We need the shelf that a robot's battery stands on; the same piece also closes the space above the battery's leads. It spans two upright walls whose inner faces are 34 mm apart. Take the point midway between them as datum. Each wall is 2 mm thick and has a level slot, 16.75 long and 2.25 high, centred on the datum line. The battery slides in through a window in the front wall, which runs into the slots there: 14.9 mm wide above the lower shelf, and 11 mm wide below the upper one.

The battery is 14.5 mm wide, 30 mm deep and weighs 48 g. The robot falls over often, so allow 25 N on the shelf, about fifty times the battery's weight. The walls are drawn together by screws elsewhere, and the shelf has to help keep them at their distance. Indoor use. Two go into each robot, 400 a year.

A flat plate between two slots does this job, so it's laser-cut from 2 mm cast acrylic, which enters a 2.25 mm slot even when the sheet is thick.

The body is 34 mm long and 18.4 wide, almost 2 mm wider than the battery on each side. A 16.6 mm tab at each end leaves 0.15 mm of play in the slot. The 0.9 mm shoulders beside the tab rest on the wall and hold the distance. The tabs are 2 mm long, flush with the wall's outer face, and their corners are chamfered by 0.5 mm so that they find the slots.

With the whole 25 N at mid-span, the moment is 25 × 34 / 4 = 213 N mm. The section modulus is 18.4 × 2² / 6 = 12.3 mm³, so the stress is 17 MPa, about a quarter of what cast acrylic bears.

CAD program (build123d, mm):

```python
"""Battery shelf. The origin is midway between the walls, on the underside: 1 mm below the datum line. y runs from wall to wall."""

from build123d import *

T = 2  # cast acrylic sheet, within 0.16
TAB_LEAD_IN = 0.5
M2_CLEAR = 2.2
WIDE = 34
BATTERY, BATTERY_FOOT = (14.5, 30, 55), 129.6  # 2S pack of 703048 cells, with its leads at the top
BATTERY_TOP = BATTERY_FOOT + BATTERY[2]
LEAD_ROOM = (11, 6.6)  # over the pack, for its leads and its balance plug
BATTERY_SHELVES = [(0, z, 0, 18.4, 16.6) for z in (BATTERY_FOOT - T / 2, BATTERY_TOP + LEAD_ROOM[1] + T / 2)]


def outline(points):
    """A face through (x, y) or (x, y, corner radius) points."""
    if sum(a[0] * b[1] - b[0] * a[1] for a, b in zip(points, [*points[1:], points[0]])) < 0:
        points = points[::-1]
    face = Face(Wire.make_polygon([p[:2] for p in points]))
    for x, y, radius in (p for p in points if len(p) > 2 and p[2]):
        face = face.fillet_2d(radius, [face.vertices().sort_by_distance((x, y, 0))[0]])
    return face


def both_sides(half):
    return [*half, *((-p[0], *p[1:]) for p in half[::-1])]


def holes(diameter, *spots):
    with Locations(*spots):
        Circle(diameter / 2, mode=Mode.SUBTRACT)


def tabs(at, length, across, angle=0):
    """A tab with chamfered corners on each of two opposite edges that lie `across` apart."""
    x, y = length / 2, across / 2 + T
    with Locations(at):
        add(outline(both_sides([(x - TAB_LEAD_IN, -y), (x, TAB_LEAD_IN - y), (x, y - TAB_LEAD_IN), (x - TAB_LEAD_IN, y)])), rotation=angle)


def cross_plate(width, tab, screws=()):
    with BuildPart() as plate:
        with BuildSketch():
            Rectangle(width, WIDE)
            tabs((0, 0), tab, WIDE)
            for y in screws:
                holes(M2_CLEAR, (0, y))
        extrude(amount=T)
    return plate.part


result = cross_plate(*BATTERY_SHELVES[0][3:])
```
